- Carries a drone's motor and its speed controller on three tube clamps.
- Datum: rotor axis at x = y = 0, x outward along the arm.
- Below, clamps at x = −129, −45 and 0, each 12 × 68 mm, with M4 threads at y = ±29.5.
- On top, the motor: base 140 mm across, M6 threads at (±23, ±23), air slots 11 × 34 mm every 60° from x, on a 60 mm radius.
- On top, the controller: x = −130 to −75, 110 mm wide, M4 threads at (−124, ±49) and (−81, ±49). It must shift 0.5 mm to meet the motor's plug.
- Below, a plastic guard that lies flat against the plate: M4 screws rise at (59, 0) and (−29.5, ±51.1), and reach 7 mm past the plate's underside.
- Leads rise at x = −103 in a rubber bush for a 24 mm hole.
- Loads: 590 N up, 50 N·m of tilting.
- 1,200 a year.

Everything bolts to one flat piece, so I cut it by laser from 6 mm 6061-T6 and then countersink and tap it.

Motor and controller sit over the clamp screws' heads, and the guard lies against the motor screws' heads, so the clamp screws sink into the top and the M6 motor screws into the underside. An M6 countersink is 3.45 mm deep here. In 6 mm it leaves a 2.5 mm land, while a 3 mm plate would be cut right through. The same thickness gives the guard's M4 screws six millimetres of thread.

The controller's holes are 5 mm for M4 screws, which gives the 0.5 mm of shift.

The outline follows the fixings: 110 mm wide under the controller, and lobes out to 118 mm for the guard screws. Beside the rotor axis it narrows to 76 mm, which leaves the motor's air slots at ±60° open. Two windows take out about 41 g.

The model, in build123d:

```python
"""Mount plate."""

import math
from build123d import *

CORNERS = [(1, -1), (-1, -1), (-1, 1), (1, 1)]
CLAMP_AT = (-129, -45, 0)  # the two clamps under the motor take the rotor's tilting moment as a couple
CLAMP_W = 68
CLAMP_T = 12
CLAMP_SCREW = 29.5
LEAD_AT = -103
LEAD_D = 24
PLATE_T = 6
ESC_FROM = -130
ESC_TO = -75
ESC_W = 110
ESC_SCREWS = [(x, y) for x in (ESC_FROM + 6, ESC_TO - 6) for y in (-49, 49)]
VENT_R = 59
GUARD_SCREWS = [(VENT_R * math.cos(math.radians(a)), VENT_R * math.sin(math.radians(a))) for a in (0, 120, 240)]
MOTOR_SCREWS = [(x * 23, y * 23) for x, y in CORNERS]
ESC_HOLE = 5
HIGH = (Align.CENTER, Align.CENTER, Align.MAX)
FLIP = Rot(180, 0, 0)


def hole(points, *steps, plane=Plane.XY, lead=0):
    """Holes down from the plane at each point; a step is (diameter, depth), and lead chamfers the mouth."""
    with Locations(*(plane.location * Pos(*p) for p in points)):
        for d, depth in steps:
            Cylinder(d / 2, depth, align=HIGH, mode=Mode.SUBTRACT)
        if lead:
            Cone(steps[0][0] / 2 - 0.2, steps[0][0] / 2 + lead, lead + 0.2, align=HIGH, mode=Mode.SUBTRACT)


def rounded(points, radius):
    with BuildSketch() as shape:
        Polygon(*points, align=None)
        fillet(shape.vertices(), radius)
    return shape.sketch


def prism(shape, start, end, mode=Mode.ADD, plane=Plane.XY):
    extrude(plane.offset(start) * shape, amount=end - start, dir=plane.z_dir, mode=mode)


CLAMP_HOLES = [(0, s * CLAMP_SCREW) for s in (1, -1)]
SADDLE_SCREWS = [(x, y) for x in CLAMP_AT for _, y in CLAMP_HOLES]
SADDLE_SINK, MOTOR_SINK = 9, 13.5

clamp, esc, neck = CLAMP_AT[0] - CLAMP_T / 2 - 1, ESC_W / 2, 38
half = [(clamp, -CLAMP_W / 2), (ESC_FROM, -41), (ESC_FROM, -esc), (ESC_TO, -esc), (ESC_TO, -neck), (-50, -neck), (-38, -59), (-21, -59), (-8, -neck), (31, -neck), (68, -8)]
top = Plane.XY.offset(PLATE_T)
with BuildPart() as part:
    prism(rounded([*half, *((x, -y) for x, y in reversed(half))], 4), 0, PLATE_T)
    for window in ([(-70, -19), (-38, -19), (-38, 19), (-70, 19)], [(-14, -14), (44, -10), (44, 10), (-14, 14)]):
        prism(rounded(window, 6), 0, PLATE_T, Mode.SUBTRACT)
    hole([(LEAD_AT, 0)], (LEAD_D, PLATE_T), plane=top)
    hole(GUARD_SCREWS, (4, PLATE_T), plane=top)
    hole(ESC_SCREWS, (ESC_HOLE, PLATE_T), plane=top)
    hole(SADDLE_SCREWS, (4.5, PLATE_T), plane=top, lead=(SADDLE_SINK - 4.5) / 2)
    hole(MOTOR_SCREWS, (6.6, PLATE_T), plane=Plane(FLIP), lead=(MOTOR_SINK - 6.6) / 2)

result = part.part
```
